Air for a robot's electronics passes a shallow box behind each of its two side vents, in through the outer cells and out through the middle one, pushed by a 40 mm fan. A washable filter must cover all the openings in the box's back wall and stop dust and spray. Measured from the floor at that wall, the box is 46 mm high and 198 mm wide inside. Its partitions stop 3 mm short of the wall. The roof, 1.6 mm thick, has a slot 196.4 mm wide and 3 mm deep along the wall, through which the filter goes in and out by hand. It must not shake loose when the robot rattles over steps. 240 are needed a year, plus spares.

A filter that holds itself needs no frame or clip, so I let the foam do both jobs. It is a flat pad of open-cell foam, 3 mm thick, which fills the gap between partitions and wall and lets a small fan breathe.

The pad is 198 mm wide, the full width of the box, so no air slips past its ends. At 45 mm height each side steps in by 0.8 mm, to 196.4 mm. The foam squeezes through the slot, and then its shoulders spring out under the roof and keep it down. The narrower top stands 53 mm high, which leaves about 5 mm above the roof to grip.

The lower and upper corners are rounded 3 mm to lead the pad in. It is laser-cut from sheet: no die is needed, and the small shoulders come out clean. Washing does not harm it, and a torn one is cheap to replace.

The model, in CadQuery:

```python
"""Vent filter, drawn lying flat: y is the height above the box's floor at the back wall, z the foam's thickness."""

import cadquery as cq

VENT_BOX_L = 198
VENT_BOX_H = 46
FILTER_CATCH = 0.8
PAD_T = 3

half = [
    (VENT_BOX_L / 2, 0),
    (VENT_BOX_L / 2, VENT_BOX_H - 1),
    (VENT_BOX_L / 2 - FILTER_CATCH, VENT_BOX_H - 1),
    (VENT_BOX_L / 2 - FILTER_CATCH, VENT_BOX_H + 7),
]
pad = (
    cq.Workplane("XY")
    .polyline(half + [(-x, y) for x, y in half[::-1]])
    .close()
    .extrude(PAD_T)
    .faces("<Y or >Y")
    .edges("|Z")
    .fillet(3)
)

result = pad
```
